Each coil of a motor is wound on an earthed steel tooth and lies close to the next phase's coil. This part insulates one side of one coil. Take x outward from the motor's axis along the tooth, and y sideways.
- The tooth's flank is at y 6.25, from x 38.6 to 52.5. Its tip flares from there to x 37, y 7.8.
- The slot's floor is at x 52.5 and runs out to y 14.07, on the 15° line where the next tooth begins.
- The coil fills x 39 to 52. The next coil is 0.87 mm away, and its own insulation shares that gap.
- The steel is 44 mm long. The end caps on it have straight flanks for their first 2.5 mm.
- Voltage reaches 395 V; the winding is class F.
- 480,000 a year.

One piece of 0.25 mm polyester film, faced with fleece on both sides for class F, does the whole side, so no joint lies beside the wire. At 395 V it sees 1.6 kV/mm, a light stress for this film. Two layers between neighbouring coils take 0.5 of the 0.87 mm.

The film is cut with a steel-rule die and creased three times over a hot form. From the flank it turns along the slot's floor, then folds back 15 mm between the two coils, which carries it past the coil's inner end. The short leg at the tip is 3.1 mm long and overhangs the steel by 0.9 mm.

It is 49 mm long, so 2.5 mm stand out at each end. That lengthens the surface path from wire to steel, and it uses just the straight part of the end caps' flanks.

The model, in FreeCAD:

```python
"""Slot liner. One sheet of film wraps a coil's side for the stack's whole length, and stands out at both ends."""

import math
import FreeCAD as App
import Part
from FreeCAD import Vector

TEETH = 12
SHEET_T = 0.5
SHEETS = 88
STACK = SHEETS * SHEET_T
TOOTH_W, YOKE_X, TIP_ROOT_X, TIP = 12.5, 52.5, 38.6, (37, 7.8)
LINING, CUFF, LINER_TIP, LINER_FLAP = 0.25, 2.5, 3.1, 15  # slot liner: thickness, how far it stands out of the stack, and its two free legs


def slope(length, degrees):
    return length * math.tan(math.radians(degrees))


def polar(radius, degrees):
    return radius * math.cos(math.radians(degrees)), radius * math.sin(math.radians(degrees))


def outline(points, z):
    """A flat face at height z through (a, b, corner radius)."""
    spots, stops = [Vector(a, b, z) for a, b, radius in points], []
    for k, (a, b, radius) in enumerate(points):
        here = spots[k]
        if not radius:
            stops.append((here,))
            continue
        back = (spots[k - 1] - here).normalize()
        on = (spots[(k + 1) % len(spots)] - here).normalize()
        half = back.getAngle(on) / 2
        reach = radius / math.tan(half)
        middle = here + (back + on).normalize() * (radius / math.sin(half) - radius)
        stops.append((here + back * reach, middle, here + on * reach))
    edges = []
    for stop, following in zip(stops, [*stops[1:], stops[0]]):
        if len(stop) == 3:
            edges.append(Part.Arc(*stop).toShape())
        if (stop[-1] - following[0]).Length > 1e-6:
            edges.append(Part.LineSegment(stop[-1], following[0]).toShape())
    return Part.Face(Part.Wire(edges))


def liner_legs():
    """The slot liner's outer face: the corners from the tooth's tip, along its flank and the yoke, and back between two coils."""
    root = Vector(TIP_ROOT_X, TOOTH_W / 2, 0)
    yoke = Vector(YOKE_X, slope(YOKE_X, 180 / TEETH) - 0.05, 0)
    tip = root + (Vector(*TIP, 0) - root).normalize() * LINER_TIP
    return [tip, root, Vector(YOKE_X, TOOTH_W / 2, 0), yoke, yoke - Vector(*polar(LINER_FLAP, 180 / TEETH), 0)]


outer = liner_legs()
inward = [Vector(-(b - a).y, (b - a).x, 0).normalize() for a, b in zip(outer, outer[1:])]
inner = [p + (a + b) * (LINING / (1 + a.dot(b))) for p, a, b in zip(outer, [inward[0], *inward], [*inward, inward[-1]])]
bent = [0, 1, 1, 1, 0]
profile = [(p.x, p.y, 2 * LINING * k) for p, k in zip(outer, bent)] + [(p.x, p.y, LINING * k) for p, k in zip(inner[::-1], bent)]
liner = outline(profile, -STACK / 2 - CUFF).extrude(Vector(0, 0, STACK + 2 * CUFF))

result = liner
Part.show(result)
```
